Inside a satellite's 2 mm side wall, this part anchors the cord that holds a solar wing shut; two a year. The datum is the cord's axis at the wall's inner face: x along the wall, y down, z inward. The cord comes in through a guide with a 5 mm shank. It turns down over two resistors on a 17 x 12.8 mm circuit board, which lies at z = 4 and has solder joints behind it at x = ±3.3, y = 3.4 and 5.4. It ends at x = 0, z = 6.3 under a pack of five flat spring blades, 2.5 mm thick in all, whose upper face lies at y = 10.2. They are 12 mm wide as far as x = -17 and taper from there to 7 mm at their tip, x = 2. The blades must be free from x = -17 on. Two M2 x 8 screws hold them at x = -20, z = 3.3 and 9.3. M2 x 6 screws come through the wall at x = -19, -11 and 10. The cord pulls the blades up with 140 N; past about 170 N they need a stop. The structure above begins at y = -7.3.

The blade root carries the most. The cord's 140 N acts 17 mm out, and the pack pries over the edge 3 mm from its screws, so they share 140 x 17 / 3 = 790 N. That asks for a solid block with deep threads: mine is 5.5 mm thick, 16.2 mm high and 12.5 mm deep, tapped 6.2 mm, and the screws use 5.5 mm of it.

The rest is a 4 mm plate, which puts the board at its height and gives the wall screws 4 mm of thread. It is milled in one piece with the block from 6061, so there is no joint between them to slip. A 2.2 mm radius joins the two outlines. The plate's lower edge lies 3.4 mm above the blades and is the stop they bend against when overloaded. Two 3.8 mm holes keep the metal away from the solder joints. The guide's 5 mm hole has a small lead-in on the wall side.

CAD program (OpenSCAD, mm):

```openscad
// Right release housing.

$fn = 96;

GUIDE_SHANK = 5;
RELEASE_SCREWS = [-19, -11, 10];  // along the wall from the cord guide
RELEASE_FROM = -22.5;
RELEASE_TO = 12;
RELEASE_ABOVE = 6;
RELEASE_BELOW = 6.8;
RELEASE_T = 4;
RELEASE_H = 12.5;
BLADE_ROOT = -17;
BLADE_Y = 10.2;
BLADE_Z = 6.3;
BLADE_SCREW = [-20, 3];
HEATER_SPAN = 6.6;
HEATER_Y = [3.4, 5.4];
HEATER_WELL = 3.8;
PITCH = 0.4;  // M2
SIDES = [-1, 1];
ROOT_R = 2.2;
CORNER_R = 1;
eps = 0.01;

function arc(centre, r, from, to, n = 24) =
    [for (i = [0:n]) let (a = from + (to - from) * i / n) centre + r * [cos(a), sin(a)]];

// Holes go down from z = 0.
module hole(d, depth) {
    translate([0, 0, -depth]) cylinder(d = d, h = depth + eps);
}

module sink(d, top_d) {
    depth = (top_d - d) / 2;
    translate([0, 0, -depth]) cylinder(r1 = d / 2, r2 = top_d / 2 + eps, h = depth + eps);
}

module blind_thread(size, depth) {
    hole(size, depth);
    hole(size - PITCH, depth + 2 * PITCH);
}

module outline() {
    polygon(concat(
        [[RELEASE_FROM, -RELEASE_ABOVE]],
        arc([RELEASE_TO - CORNER_R, -RELEASE_ABOVE + CORNER_R], CORNER_R, 270, 360),
        arc([RELEASE_TO - CORNER_R, RELEASE_BELOW - CORNER_R], CORNER_R, 0, 90),
        arc([BLADE_ROOT + ROOT_R, RELEASE_BELOW + ROOT_R], ROOT_R, 270, 180),
        [[BLADE_ROOT, BLADE_Y], [RELEASE_FROM, BLADE_Y]]
    ));
}

difference() {
    linear_extrude(RELEASE_H) outline();

    // the lower edge of what is left stops the blades at 170 N
    translate([BLADE_ROOT, -BLADE_Y, RELEASE_T])
        cube([RELEASE_TO - BLADE_ROOT + 1, 2 * BLADE_Y + 1, RELEASE_H - RELEASE_T + 1]);

    // under the heaters' solder joints
    for (k = SIDES)
        translate([k * HEATER_SPAN / 2, (HEATER_Y[0] + HEATER_Y[1]) / 2, RELEASE_T])
            hole(HEATER_WELL, RELEASE_T + eps);

    rotate([180, 0, 0]) {
        hole(GUIDE_SHANK, RELEASE_T + eps);
        sink(GUIDE_SHANK, GUIDE_SHANK + 0.6);
        for (x = RELEASE_SCREWS)
            translate([x, 0, 0]) blind_thread(2, RELEASE_T + 1);
    }

    translate([0, BLADE_Y, BLADE_Z]) rotate([-90, 0, 0])
        for (k = SIDES)
            translate([BLADE_SCREW[0], k * BLADE_SCREW[1], 0]) blind_thread(2, 6.2);
}
```
